- Holds the jacket of a welding torch's cable, so that its twist ends here and does not unscrew the cable's end fitting further on.
- Datum: the robot's tool flange face, z forward.
- Cable: Ø20 rubber jacket, with welding current, gas and two thin signal wires inside. It must not be cut or crushed at one point.
- Adapter round it: Ø26 bore from z 3.5 to 15. Behind it is a flat face at z 3 with a Ø24 hole.
- An M4 set screw comes in radially through the adapter at z 11.
- The torch turns 220° each way, all day.
- The adapter must stay insulated from the cable's current.
- Goes on once and may be loosened for a new cable.
- 300 a year.

A set screw straight onto the jacket would bite into it, so a slit ring spreads its force round the cable. Acetal is springy enough to open again when the screw is loosened. It also insulates, should the jacket ever wear through.

The ring is 25.9 mm outside, an easy fit in the 26 mm bore, and 19.8 mm inside, so it already sits snugly on the 20 mm jacket. It fills the bore's length, 11.5 mm. The flat face behind keeps it from slipping back.

The slit is 3.5 mm wide and runs the whole length. Closed completely, it would take 3.5/π = 1.1 mm off the diameter, more than a rubber jacket needs. It belongs a quarter turn from the screw, where the screw meets solid wall, 3 mm thick. Nothing keys the ring in its round bore. Over the slit, the screw's tip, 2.5 mm across, would go in, and the 4 mm thread behind it would wedge the slit open instead of closing it, or cut its way through the acetal until the tip bites into the jacket. So whoever fits the ring must turn the slit to its place by eye, from the front, before tightening the screw.

It is turned from rod and then slit. All end edges are chamfered 0.5 mm to spare the jacket.

The model, in build123d:

```python
"""Cable grip."""

import math
from collections import namedtuple
from build123d import *

FRONT = (1, 0, 0)
LEFT = (0, 1, 0)
RIGHT = (0, -1, 0)
ON = (Align.CENTER, Align.CENTER, Align.MIN)


def at(x, y, z, way):
    """A place on a face that looks toward `way`."""
    return Location(Plane((x, y, z), x_dir=LEFT if way[0] else FRONT, z_dir=way))


Thread = namedtuple("Thread", "pitch clear head key")
METRIC = {3: Thread(0.5, 3.4, 5.5, 2.5), 4: Thread(0.7, 4.5, 7, 3), 5: Thread(0.8, 5.5, 8.5, 4), 6: Thread(1, 6.6, 10, 5),
          8: Thread(1.25, 9, 13, 6), 10: Thread(1.5, 11, 16, 8)}
STOCK = 3  # on the machined faces of castings
LEAD = 0.5  # lead-in chamfer
DRILL_POINT = 140
REAM_STOCK = 0.15
Facing = namedtuple("Facing", "title place length width over", defaults=(STOCK + 1,))  # a face milled flat
Seat = namedtuple("Seat", "title place d depth cored over", defaults=(0, STOCK + 1))  # a round seat or spot face
Spigot = namedtuple("Spigot", "title place d depth outer")  # a round register left standing
Window = namedtuple("Window", "title place length width radius depth band", defaults=(0,))  # band: metal stands only so far in from its edge
Drilled = namedtuple("Drilled", "title places d depth countersink", defaults=(0,))  # countersink: its diameter, at 90 degrees
Tapped = namedtuple("Tapped", "title places m depth countersink", defaults=(0,))
Reamed = namedtuple("Reamed", "title places d depth")


def section(*corners):
    """Half the section of a round piece, from corners (diameter, z) or (diameter, z, chamfer)."""
    with BuildSketch(Plane.XZ) as half:
        Polygon(*chamfered([(c[0] / 2, *c[1:]) for c in corners]), align=None)
    return half.sketch


def chamfered(corners):
    points = []
    for k, corner in enumerate(corners):
        if len(corner) == 2:
            points.append(corner)
            continue
        for other in (corners[k - 1], corners[(k + 1) % len(corners)]):
            share = corner[2] / math.dist(corner[:2], other[:2])
            points.append((corner[0] + (other[0] - corner[0]) * share, corner[1] + (other[1] - corner[1]) * share))
    return points


def removed_by(feature):
    """The metal that one machined feature takes away."""
    with BuildPart(mode=Mode.PRIVATE) as metal:
        match feature:
            case Facing(_, _, length, width, over):
                Box(length, width, over, align=ON)
            case Window(_, _, length, width, radius, depth):
                with BuildSketch(Plane.XY.offset(1)):
                    RectangleRounded(length, width, radius)
                extrude(amount=-depth - 1)
            case Seat(_, _, d, depth, _, over):
                mouth = [(d + 2 * LEAD, over), (d + 2 * LEAD, 0), (d, -LEAD)] if depth > 1 and d > 20 else [(d, over)]
                revolve(section((0, -depth), (0, over), *mouth, (d, -depth)), Axis.Z)
            case Spigot(_, _, d, depth, outer):
                revolve(section((d, -depth), (outer, -depth), (outer, STOCK + 1), (d - 2 * LEAD, STOCK + 1), (d - 2 * LEAD, 0), (d, -LEAD)), Axis.Z)
            case Drilled(_, _, d, depth):
                revolve(section((0, 0), (d, 0), (d, -depth), (0, -depth - point_of(d))), Axis.Z)
            case Tapped(_, _, m, depth):
                core, deep = drilled_for(feature)
                revolve(section((0, 0), (m, 0), (m, -depth), (core, -depth), (core, -deep), (0, -deep - point_of(core))), Axis.Z)
            case Reamed(_, _, d, depth):
                core, deep = drilled_for(feature)
                revolve(section((0, 0), (d, 0), (d, -depth), (core, -depth), (core, -deep), (0, -deep - point_of(core))), Axis.Z)
        if mouth_d := getattr(feature, "countersink", 0):
            revolve(section((0, 0), (mouth_d, 0), (0, -mouth_d / 2)), Axis.Z)
    return [metal.part.moved(p) for p in getattr(feature, "places", None) or [feature.place]]


def point_of(d):
    return d / 2 / math.tan(math.radians(DRILL_POINT / 2))


def tap_drill(m):
    return round(m - METRIC[m].pitch + 0.01, 1)


def drilled_for(hole):
    """The diameter and depth to which a hole is drilled."""
    if isinstance(hole, Tapped):
        return tap_drill(hole.m), hole.depth + 2 * METRIC[hole.m].pitch
    if isinstance(hole, Reamed):
        return round(hole.d - REAM_STOCK + 0.01, 1) if hole.d < 13 else hole.d - 0.5, hole.depth + 1
    return hole.d, hole.depth


def machine(features):
    """Cuts the features from the part being built."""
    if features:
        add([metal for feature in features for metal in removed_by(feature)], mode=Mode.SUBTRACT)


TORCH_CABLE_D = 20
INSULATION = 6
GRIP_D = 26
GRIP_Z = (INSULATION - 2.5, 15)
GRIP_SLIT = 3.5
Round = namedtuple("Round", "outside inside")
CABLE_GRIP = Round([(GRIP_D - 0.1, z, LEAD) for z in GRIP_Z], [(TORCH_CABLE_D - 0.2, z, LEAD) for z in GRIP_Z])


def revolved(piece):
    revolve(section(*piece.outside, *piece.inside[::-1]), Axis.Z)


CABLE_GRIP_WORK = [Window("slit", at(0, -GRIP_D / 2, sum(GRIP_Z) / 2, RIGHT), GRIP_SLIT, 18, 1.7, 4)]
piece = CABLE_GRIP
features = CABLE_GRIP_WORK

with BuildPart() as part:
    revolved(piece)
    machine(features)

result = part.part
```
